- Carries two swivel castors under one side of a rolling test machine's cabinet.
- Spans front to back between two rails with 403.8 mm between their facing sides. Its underside is level with theirs.
- Castor axes: 165 mm either side of the middle, 38.1 mm inboard of the side rail's inner face.
- Each castor has a 60 x 60 mm top plate, 3 mm thick, with M6 screws on a 46 x 46 mm square, fitted from below.
- Each castor brings up to 1 kN. Its wheel trails the swivel axis by 18 mm in any direction.
- Hands reach under here to lock the feet.
- Indoor floors; 300 bars a year.

The worst moment comes when the wheels trail towards the middle. The load then acts 36.9 + 18 = 54.9 mm from the rail, which gives 55 N m with the ends taken as hinged.

A flat bar 76.2 x 6.35 mm, less two 6 mm holes across its width, has a section modulus of 431 mm³. That makes 127 MPa, about half the yield of S235. A 4 mm plate would reach 320 MPa and bend for good.

The thickness also makes nuts unnecessary: M6 gets six full turns in 6.35 mm, so all eight holes are tapped straight through. The width puts the castors on the bar's centreline, with its outer edge against the side rail.

The blank is laser cut, then drilled and tapped. Its edges are broken by 0.3 mm for the hands that reach under, and its ends are welded to the rails.

CAD program (CadQuery, mm):

```python
"""Castor bar."""

import cadquery as cq

FLAT_T = 6.35
EDGE_BREAK = 0.3  # on sheets too large to tumble, where a hand meets them
SIDES = (-1, 1)
TUBE = 38.1
CAB_FRONT = -210
CAB_REAR = 270
OPEN_Y = (CAB_REAR - CAB_FRONT) / 2 - TUBE
CASTOR_BAR = 76.2
CASTOR_HOLES = 46
CASTOR_Y = 165


def grid(w, h, x=0, y=0):
    return [(x + s * w / 2, y + t * h / 2) for s in SIDES for t in SIDES]


deburred = True

part = cq.Workplane("XY").box(CASTOR_BAR, 2 * OPEN_Y, FLAT_T, centered=(True, True, False))
if deburred:
    part = part.faces("|Z").edges().chamfer(EDGE_BREAK)

result = (
    part.faces(">Z")
    .workplane(origin=(0, 0, FLAT_T))
    .pushPoints([hole for t in SIDES for hole in grid(CASTOR_HOLES, CASTOR_HOLES, y=t * CASTOR_Y)])
    .hole(6)
)
```
